- Job: carries the lift of one front rotor arm of a multirotor aircraft into its roof frame. Distances run inward from the spar's outer end, along its centreline.
- Outer end: slides 100 mm into a cast socket, 71 mm wide and 91 mm high inside, corner radius 6 mm. Epoxy fills the play.
- An upright M10 screw passes through socket and spar at 40 mm.
- Inner end: lies against the flat side of a fore-and-aft aluminium beam, 90 mm high, which crosses the centreline at 461 mm and at 33.3° to it. It is welded there.
- Joint plates are welded over and under the spar from 205 mm inward.
- Load: 2,900 N upward, 1,672 mm outside the outer end.
- 10,000 a year.

The bare spar is worst loaded where the joint plates begin: 2,900 N × (1.672 + 0.205) m = 5.4 kN m, right beside a weld, where 6061-T6 keeps about 110 MPa.

The socket fixes the outside at about 70 × 90 mm, so only the wall is free. A box with 5 mm all round would reach about 145 MPa. Metal works best far from the middle, so I put 12 mm in the flanges and leave the webs at 5 mm. The section modulus is then about 62,000 mm³ and the stress 88 MPa.

Unequal walls mean a special extrusion, which costs little per piece at this volume. Chamfers of 4 mm clear the socket's rounded corners.

The bar is sawn square outside and mitred at 56.7° from square inside, so that it lies flat on the beam. One 11 mm hole passes both flanges for the screw. It sits within the socket, which shares the load there.

The part in build123d (millimetres):

```python
"""Front spar."""

import math
from collections import namedtuple
from build123d import *

Arm = namedtuple("Arm", "joint motor dihedral fold hinge_side")
ARMS = {"front": Arm((565, 230, 1915), (1375, -1005, 1960), 0, 145, 1),
        "side": Arm((700, 1565, 1563), (2040, 1255, 1770), 8.5, 75, -1),
        "rear": Arm((590, 2680, 1915), (1335, 3530, 1960), 0, 152, -1)}
LEAD_IN = 0.5  # chamfer of bores, pins and spigots
PITCH = {3: 0.5, 4: 0.7, 5: 0.8, 6: 1, 8: 1.25, 10: 1.5, 12: 1.75, 16: 2}  # ISO 261 coarse
CLEAR = {3: 3.4, 4: 4.5, 5: 5.5, 6: 6.6, 8: 9, 10: 11, 12: 13.5}  # ISO 273 medium
X = Vector(1, 0, 0)
Y = Vector(0, 1, 0)
Drilled = namedtuple("Drilled", "kind d depth at along")  # kind: plain, blind, sunk, reamed, tapped or tapped through
ROOT_TAPER_END = 195
BEAM_W = 70
BEAM_H = 90
BEAM_WALL = 5
BEAM_R = 6
SPAR_SCREW_X = -235
POST_X, POST_Y, POST_D = 170, (1275, 1730), 60  # the four posts under the roof
FRAME_Z = (692, 802)
FLOOR_T = 2
Leg = namedtuple("Leg", "pivot offset splay tubes start rung kink stack")  # stack: the right leg stows under the left one, so many degrees short of level
LEGS = {"front": Leg(582, 72, 29, (42, 510), 55, 291, (210, 30), 8), "rear": Leg(536, 54, 34, (1297, 1680), 115, 246, (140, 25), 12)}
BRACKET_REACH = 50
RAIL, NOSE_BEAM_Y, MID_BEAM_Y, RAIL_END = (60, 8), (-28, 12), (560, 610), 1798  # channel: flange, wall
NOSE_HALF, CROSS_BEAM_Y, FRAME_WALL, POST_WALL, RAIL_PLAY = 574, (957, *POST_Y), 4, 3, 1
SPAR_WEB = 5
SPAR_FLANGE = 12
SPAR_CHAMFER = 4
SIDE_SPAR_W = BEAM_W + 1.4  # its middle lies a little rolled
SIDE_SPAR_Y = POST_Y[1] - (POST_D + SIDE_SPAR_W) / 2
SPAR_CAP_T = 6
BEARER = (40, 2)
BELT_STUB = (40, 3, 150)  # height, wall, length
LONGERON_Y = (690, 2320)
SHOULDER_H = 80
BULKHEAD_Y = POST_Y[0] - POST_D / 2
ROOF_SCREW_X = 80
SEAT_X = 280
STRAP_X = (-55, 55)
LAP_ANCHOR = (180, 1020)
PEDESTAL = (64, 44, 135, 1470)
SCREEN_AT = 1290
PEDESTAL_FOOT, PEDESTAL_SCREW_Y = (240, 110, 8), (95, 175)


def sin(angle):
    return math.sin(math.radians(angle))


def tan(angle):
    return math.tan(math.radians(angle))


def corners_of(points):
    """Each corner (x, y[, radius]) with the directions toward the corners before and after it."""
    spots = [Vector(p[0], p[1]) for p in points]
    for k, (p, spot) in enumerate(zip(points, spots)):
        yield spot, (spots[k - 1] - spot).normalized(), (spots[(k + 1) % len(spots)] - spot).normalized(), p[2] if len(p) > 2 else 0


def winding(points):
    return math.copysign(1, sum(a[0] * b[1] - a[1] * b[0] for a, b in zip(points, [*points[1:], points[0]])))


def profile(points, plane=Plane.XY):
    """A sketch through corners (x, y[, radius]); it faces along the plane's normal."""
    runs = []
    for spot, back, on, radius in corners_of(points[::int(winding(points))]):
        half = back.get_angle(on) / 2
        runs.append([spot + back * (radius / tan(half)), spot + (back + on).normalized() * (radius / sin(half) - radius), spot + on * (radius / tan(half))] if radius else [spot])
    edges = []
    for run, following in zip(runs, [*runs[1:], runs[0]]):
        if len(run) == 3:
            edges.append(Edge.make_three_point_arc(*map(plane.from_local_coords, run)))
        if (following[0] - run[-1]).length > 1e-6:
            edges.append(Edge.make_line(plane.from_local_coords(run[-1]), plane.from_local_coords(following[0])))
    return Face(Wire(edges))


def inset(points, by):
    """The same outline, smaller all round."""
    moved, way = [], winding(points)
    for spot, back, on, radius in corners_of(points):
        convex = math.copysign(1, on.cross(back).Z * way)
        spot += (back + on).normalized() * (convex * by / sin(back.get_angle(on) / 2))
        moved.append((spot.X, spot.Y, max(radius - convex * by, 0) if radius else 0))
    return moved


def oblong(x0, x1, y0, y1, radius=0):
    return [(x0, y0, radius), (x1, y0, radius), (x1, y1, radius), (x0, y1, radius)]


def centred(length, width, radius=0):
    return oblong(-length / 2, length / 2, -width / 2, width / 2, radius)


def both_sides(points):
    """Half an outline, mirrored about x = 0."""
    return [*points, *[(-p[0], *p[1:]) for p in points[::-1] if p[0]]]


def lathe(points):
    """Half section for a revolve about z, from corners (diameter, z[, radius])."""
    return profile([(p[0] / 2, *p[1:]) for p in points], Plane.XZ)


def holes(kind, d, depth, places, along):
    return [Drilled(kind, d, depth, Vector(at), along) for at in places]


def drilling(drilled):
    """The room of each hole; reamed ones have a lead-in, blind threads are drilled three pitches deeper and end in the drill's point."""
    rooms = []
    for hole in drilled:
        mouth = [(hole.d + 2 * LEAD_IN, 0), (hole.d, LEAD_IN)] if hole.kind == "reamed" else [(hole.d, 0)]
        steps = [(0, 0), *mouth, (hole.d, hole.depth)]
        if hole.kind == "tapped":
            core = hole.d - PITCH[hole.d]
            steps += [(core, hole.depth), (core, hole.depth + 3 * PITCH[hole.d])]
        point = 0.3 * steps[-1][0] if hole.kind in ("tapped", "blind") else 0
        rooms.append(Plane(hole.at, z_dir=hole.along) * Solid.revolve(lathe([*steps, (0, steps[-1][1] + point)]), 360, Axis.Z))
    return rooms


def arm_frame(kind, side=1):
    """Origin in the joint face, x level toward the motor, z up."""
    (x0, y0, z0), (x1, y1, _) = ARMS[kind].joint, ARMS[kind].motor
    return Location((side * x0, y0, z0), (0, 0, math.degrees(math.atan2(y1 - y0, side * (x1 - x0)))))


FLOOR_Z = FRAME_Z[1] + FLOOR_T
Beam = namedtuple("Beam", "width height wall length mitre", defaults=(0,))
FRAME_H = FRAME_Z[1] - FRAME_Z[0]
RAIL_X = {kind: leg.pivot - BRACKET_REACH for kind, leg in LEGS.items()}
RAIL_Y = {"front": (NOSE_BEAM_Y[1], MID_BEAM_Y[0]), "rear": (MID_BEAM_Y[1], RAIL_END)}
BEARER_Y = {"Footwell bearer": RAIL_Y["front"], "Seat bearer": (MID_BEAM_Y[1], CROSS_BEAM_Y[0] - POST_D / 2),
            "Belt bearer": (CROSS_BEAM_Y[0] + POST_D / 2, BULKHEAD_Y), "Bay bearer": (POST_Y[0] + POST_D / 2, POST_Y[1] - POST_D / 2)}
ROOF_BEAM_Z = ARMS["front"].joint[2]


def joint_frame(kind, side=1):
    return arm_frame(kind, side) * Rot(0, -ARMS[kind].dihedral, 0)


def spar_frame(kind, side=1):
    """A spar starts in its root fitting's socket and runs inward."""
    return joint_frame(kind, side) * Location(Plane((-ROOT_TAPER_END, 0, 0), x_dir=Y * side, z_dir=-X))


def spar(kind):
    """Its inner end is mitred to lie on the side of the longeron."""
    plane = Plane(spar_frame(kind))
    run = plane.z_dir.X
    return Beam(BEAM_W, BEAM_H, SPAR_WEB, (POST_X + BEAM_W / 2 - plane.origin.X) / run, math.degrees(math.atan(-plane.x_dir.X / run)))


def chamfered(width, height, corner):
    return both_sides([(width / 2 - corner, -height / 2), (width / 2, corner - height / 2), (width / 2, height / 2 - corner), (width / 2 - corner, height / 2)])


SPAR_SECTION = chamfered(BEAM_W, BEAM_H, SPAR_CHAMFER), chamfered(BEAM_W - 2 * SPAR_WEB, BEAM_H - 2 * SPAR_FLANGE, SPAR_CHAMFER)  # outline and hollow
POST_Z = (FRAME_Z[1] - RAIL[1] - RAIL_PLAY, ROOF_BEAM_Z - BEAM_H / 2 - SPAR_CAP_T)
BEAMS = {"Nose beam": Beam(NOSE_BEAM_Y[1] - NOSE_BEAM_Y[0], FRAME_H, FRAME_WALL, 2 * NOSE_HALF),
         "Middle beam": Beam(MID_BEAM_Y[1] - MID_BEAM_Y[0], FRAME_H, FRAME_WALL, 2 * NOSE_HALF - 20),
         "Cross beam": Beam(POST_D, FRAME_H - 2 * RAIL[1] - RAIL_PLAY, FRAME_WALL, 2 * (RAIL_X["rear"] - RAIL[1] - RAIL_PLAY)),
         "Post": Beam(BEAM_W, POST_D, POST_WALL, POST_Z[1] - POST_Z[0]),
         "Longeron": Beam(BEAM_W, BEAM_H, FRAME_WALL, LONGERON_Y[1] - LONGERON_Y[0]),
         "Tie beam": Beam(BEAM_W, BEAM_H, BEAM_WALL, 2 * POST_X - BEAM_W),
         "Shoulder beam": Beam(BEAM_W, SHOULDER_H, FRAME_WALL, SIDE_SPAR_Y - SIDE_SPAR_W / 2 - POST_Y[0] - POST_D / 2),
         "Front spar": spar("front"), "Rear spar": spar("rear"),
         **{name: Beam(BEARER[0], *BEARER, aft - fore) for name, (fore, aft) in BEARER_Y.items()},
         "Belt stub": Beam(BELT_STUB[0], POST_D, *BELT_STUB[1:]),
         "Screen pedestal": Beam(*PEDESTAL[:2], 2, PEDESTAL[3] - FLOOR_Z - PEDESTAL_FOOT[2])}
SPAR_SCREW_AT = -SPAR_SCREW_X - ROOT_TAPER_END
BEAM_HOLES = {"Tie beam": holes("tapped through", 5, BEAM_WALL, [(0, BEAM_H / 2, BEAMS["Tie beam"].length / 2 + x) for x in (-ROOF_SCREW_X, ROOF_SCREW_X)], -Y),
              "Front spar": holes("plain", CLEAR[10], BEAM_H, [(0, BEAM_H / 2, SPAR_SCREW_AT)], -Y),
              "Rear spar": [Drilled("tapped through", 10, SPAR_FLANGE, Vector(0, way * BEAM_H / 2, SPAR_SCREW_AT), Y * -way) for way in (1, -1)],
              "Footwell bearer": holes("plain", CLEAR[6], BEARER[0], [(0, BEARER[0] / 2, y - NOSE_BEAM_Y[1]) for y in PEDESTAL_SCREW_Y], -Y),
              "Belt bearer": holes("plain", CLEAR[8], BEARER[0], [(0, BEARER[0] / 2, LAP_ANCHOR[1] - BEARER_Y["Belt bearer"][0])], -Y),
              "Belt stub": holes("plain", CLEAR[8], POST_D, [(0, POST_D / 2, SEAT_X + x - POST_X - BEAM_W / 2) for x in STRAP_X], -Y),
              "Screen pedestal": holes("plain", 16, 2, [(0, PEDESTAL[1] / 2, SCREEN_AT - FLOOR_Z - PEDESTAL_FOOT[2])], -Y)}
name = "Front spar"

beam = BEAMS[name]
outline = centred(beam.width, beam.height, BEAM_R)
outline, hollow = SPAR_SECTION if name.endswith("spar") else (outline, inset(outline, beam.wall))
with BuildPart() as tube:
    with BuildSketch():
        add(profile(outline))
        add(profile(hollow), mode=Mode.SUBTRACT)
    extrude(amount=beam.length + 2 * beam.width)
    split(bisect_by=Plane((0, 0, beam.length), z_dir=(-tan(beam.mitre), 0, 1)), keep=Keep.BOTTOM)
    if name in BEAM_HOLES:
        add(drilling(BEAM_HOLES[name]), mode=Mode.SUBTRACT)

result = tube.part
```
